Needed at 200,000 a year, two to a product, this is the key of a wall switch: it tips 3° each way to a stop, works one switch at each end, and must take a brief 75 N push. From its centre on the carrier's deck, with y along the key, it fills half of a 42 mm square opening beside a second key, its face 4.4 mm up; it tips on a ridge along x, 1.6 mm wide at most, with its crest at 2.75 mm and its back at -1.5 mm, reached through deck windows from 5.0 to 7.8 mm either side and 5 mm long, above a board at -2.4 mm. Silicone domes at y = ±14 must be held down to 0.55 mm, ribs 2.2 mm high run beside the ridge at y = ±3.1, the deck ends at y = ±20, and case catches rise 1.6 mm at both ends, from y = 18.9 outward, within 5.4 mm of the edge facing the other key.

Turned half round, the same shape fits the other side, so one ABS moulding makes both keys. Its plate is 20.55 × 41 mm and 1.75 mm thick, with a V groove between the two press areas.

Two forks hold it on the ridge. Their prongs are 1 mm thick and 4.4 mm long with 0.3 mm barbs: at even width, snapping on would strain them 3 × 0.3 × 1 / (2 × 4.4²) = 2.3%. They widen from 1.5 mm at the tip to 3.6 mm at the root, which spreads the bending and lowers that figure. A slide from each side of the mould forms the gap.

A skirt at each end hangs to 1.03 mm above the deck, 19.7 mm out, and so lands at 3°. The ribs are 1.05 mm, 0.6 of the plate, and the posts on the domes are cored, both against sink marks. The back is relieved over the ridge's ribs and at the corners by the catches.

CAD program (FreeCAD, mm):

```python
"""Rocker. The right rocker, from its centre on the carrier's deck; turned half round it is the left one."""

import FreeCAD as App
import Part
from FreeCAD import Vector
from math import radians, tan

DEPTH = 13
EDGE_R = 0.2
WALL = 1.2
RIB = 0.95
ROOT_R = 0.3
RIB_R = 0.2
PLAY = 0.2
CLEAR = 0.3
DRAFT = 1
BOARD_T = 0.8
BOARD_Z = 5.4
SWITCH_H = 1.6
SWITCH_Y, REST_GAP = 14, 0.15
DECK = 40
ROOM_H = 1.2
RIDGE_W = 1.6
KEEL = 0.3
BEAM_Y = 3.1
CARRIER_Z, DECK_H = BOARD_Z + BOARD_T, ROOM_H + WALL
DECK_Z = CARRIER_Z + DECK_H
OPENING = 42
LEDGE = DECK + PLAY
SIDE_GAP, END_GAP, ROCKER_R, GROOVE_W = 0.3, 0.5, 1.3, 0.3
PLATE, PLATE_RELIEF, PLATE_RIB, RIB_X, POST_BORE = 1.75, 0.25, 1.05, 3.5, 1
SKIRT_W, SKIRT_L, TILT = 18.8, 39.4, 3
FORK_X, FORK_W, FORK_ROOT, FORK_L, FORK_TIP, PRONG_T = 7, 1.5, 3.6, 4, 1.9, 1
BARB = 0.3
BARB_LAND = 0.15
ROCKER_W, ROCKER_L = (OPENING - 3 * SIDE_GAP) / 2, OPENING - 2 * END_GAP
ROCKER_X = (ROCKER_W + SIDE_GAP) / 2
FACE_H = DEPTH - DECK_Z
BACK_H = FACE_H - PLATE
SEAT_H = BACK_H + PLATE_RELIEF
STOP_GAP = SKIRT_L / 2 * tan(radians(TILT))
CUSHION_T = 1.2
POST_TIP = SWITCH_H + REST_GAP + CUSHION_T
LATCH_W = 11
HOOK_TIP = 0.8


def prism(points, direction):
    """The polygon through those points, extruded"""
    return Part.Face(Part.makePolygon(points + points[:1])).extrude(direction)


def block(centre, width, length, height, angle):
    """A block on a rectangle round centre, which narrows by angle toward its other end"""
    wires = []
    for rise in (0, height):
        inset = abs(rise) * tan(radians(angle))
        x, y = width / 2 - inset, length / 2 - inset
        corners = [(-x, -y), (x, -y), (x, y), (-x, y), (-x, -y)]
        wires.append(Part.makePolygon([centre + Vector(u, v, rise) for u, v in corners]))
    return Part.makeLoft(wires, True, True)


def plate_outline(inset, z):
    """The rocker's outline at height z, drawn in by inset"""
    x, y = ROCKER_W / 2, ROCKER_L / 2
    corners = [
        (x - ROCKER_R, y - ROCKER_R, ROCKER_R),
        (SIDE_GAP - x, y - SIDE_GAP, SIDE_GAP),
        (SIDE_GAP - x, SIDE_GAP - y, SIDE_GAP),
        (x - ROCKER_R, ROCKER_R - y, ROCKER_R),
    ]
    arcs = [
        Part.makeCircle(r - inset, Vector(u, v, z), Vector(0, 0, 1), 90 * i, 90 * (i + 1))
        for i, (u, v, r) in enumerate(corners)
    ]
    edges = []
    for arc, following in zip(arcs, arcs[1:] + arcs[:1]):
        start = arc.valueAt(arc.LastParameter)
        end = following.valueAt(following.FirstParameter)
        edges += [arc, Part.LineSegment(start, end).toShape()]
    return Part.Wire(edges)


def level(body, z):
    """The largest flat face at height z."""
    faces = [
        face for face in body.Faces
        if isinstance(face.Surface, Part.Plane) and abs(face.CenterOfMass.z - z) < 0.01
    ]
    return max(faces, key=lambda face: face.Area)


def roots(body, z):
    """The edges round all that stands on that face."""
    face = level(body, z)
    outer_wire = face.OuterWire
    return [edge for wire in face.Wires if not wire.isSame(outer_wire) for edge in wire.Edges]


def tooth(outline, width, angle=DRAFT):
    """A fork with that outline in x and z, which has its width at the first corner"""
    top, tip = outline[0][1], outline[-1][1]
    root_y = width / 2
    tip_y = root_y - (tip - top) * tan(radians(angle))
    profile = prism([Vector(x, -width, z) for x, z in outline], Vector(0, 2 * width, 0))
    sides = prism(
        [Vector(-10, y, z) for y, z in [(-root_y, top), (root_y, top), (tip_y, tip), (-tip_y, tip)]],
        Vector(20, 0, 0),
    )
    return profile.common(sides)


def rocker_reliefs():
    """Room in a rocker's back for the carrier's ridge and ribs, and at its inner corners for hook and latch"""
    flare = 2 * SEAT_H
    channel = block(Vector(0, 0, 0), 2 * ROCKER_W + flare, 2 * (BEAM_Y + CLEAR) + flare, SEAT_H, 45)
    corners = [
        block(Vector(-ROCKER_X, y, 0), LATCH_W + flare, 2 * (HOOK_TIP + CLEAR) + flare, SEAT_H, 45)
        for y in (-LEDGE / 2, LEDGE / 2)
    ]
    return channel.multiFuse(corners)


def fork_gap():
    """The gap between a fork's prongs, which their barbs narrow behind the ridge"""
    side, throat, keel = (RIDGE_W + PLAY) / 2, RIDGE_W / 2 - BARB, -WALL - KEEL
    half = [(RIDGE_W / 2, -FORK_TIP), (throat, keel - BARB_LAND), (throat, keel),
            (side, keel), (FORK_L / 2 - PRONG_T, SEAT_H)]
    outline = half + [(-y, z) for y, z in reversed(half)]
    gap = prism([Vector(-ROCKER_W / 2, y, z) for y, z in outline], Vector(ROCKER_W, 0, 0))
    top_edges = [
        edge for edge in gap.Edges
        if edge.Length > ROCKER_W / 2 and abs(edge.CenterOfMass.z - SEAT_H) < 0.01
    ]
    return gap.makeFillet(ROOT_R, top_edges)


rocker = Part.makeLoft(
    [plate_outline(0, BACK_H), plate_outline(PLATE * tan(radians(DRAFT)), FACE_H)], True, True
)
rocker = rocker.makeFillet(EDGE_R / 2, level(rocker, FACE_H).Edges)

# V groove between the two press zones
groove = prism(
    [
        Vector(-ROCKER_W, GROOVE_W / 2, FACE_H),
        Vector(-ROCKER_W, 0, FACE_H + GROOVE_W / 2),
        Vector(-ROCKER_W, -GROOVE_W / 2, FACE_H),
        Vector(-ROCKER_W, 0, FACE_H - GROOVE_W / 2),
    ],
    Vector(2 * ROCKER_W, 0, 0),
)
rocker = rocker.cut(groove)

# Four ribs stiffen it, and a skirt at each end stops on the carrier; at 0.6 of the plate they leave no sink
ribs = [
    block(Vector(x, 0, BACK_H), PLATE_RIB, SKIRT_L - PLATE_RIB, STOP_GAP - BACK_H, DRAFT / 2)
    for x in (-FORK_X, -RIB_X, RIB_X, FORK_X)
]
skirts = [
    block(Vector(0, y, BACK_H), SKIRT_W, PLATE_RIB, STOP_GAP - BACK_H, DRAFT / 2)
    for y in (-(SKIRT_L - PLATE_RIB) / 2, (SKIRT_L - PLATE_RIB) / 2)
]
stiffeners = skirts[0].multiFuse(skirts[1:] + ribs).removeSplitter()
rocker = rocker.fuse(stiffeners).removeSplitter()

# Cored posts that stand on the silicone domes
post_end = POST_TIP - DECK_H
post_h = BACK_H - post_end
post_lean = post_h * tan(radians(DRAFT / 2))
post_base = Vector(0, 0, post_end)
post = Part.makeCone(POST_BORE / 2 + RIB - post_lean, POST_BORE / 2 + RIB, post_h, post_base).cut(
    Part.makeCone(POST_BORE / 2 + post_lean, POST_BORE / 2, post_h, post_base)
)
for y in (SWITCH_Y, -SWITCH_Y):
    rocker = rocker.fuse(post.translated(Vector(0, y, 0)))
rocker = rocker.removeSplitter()
rocker = rocker.makeFillet(RIB_R, roots(rocker, BACK_H))
rocker = rocker.cut(rocker_reliefs()).removeSplitter()

# Forks whose barbs snap behind the ridge; they widen toward the root, so that they bend evenly
outer, lean = FORK_W / 2, (SEAT_H + FORK_TIP) * tan(radians(DRAFT / 2))
fork = tooth(
    [(outer, SEAT_H), (outer - FORK_ROOT, SEAT_H), (-outer, -FORK_TIP), (outer - lean, -FORK_TIP)],
    FORK_L,
    -DRAFT / 2,
).translated(Vector(FORK_X, 0, 0))
rocker = rocker.fuse(fork).fuse(fork.rotated(Vector(0, 0, 0), Vector(0, 0, 1), 180)).removeSplitter()
rocker = rocker.makeFillet(RIB_R, roots(rocker, SEAT_H))
rocker = rocker.cut(fork_gap()).removeSplitter()

result = rocker
Part.show(result)
```
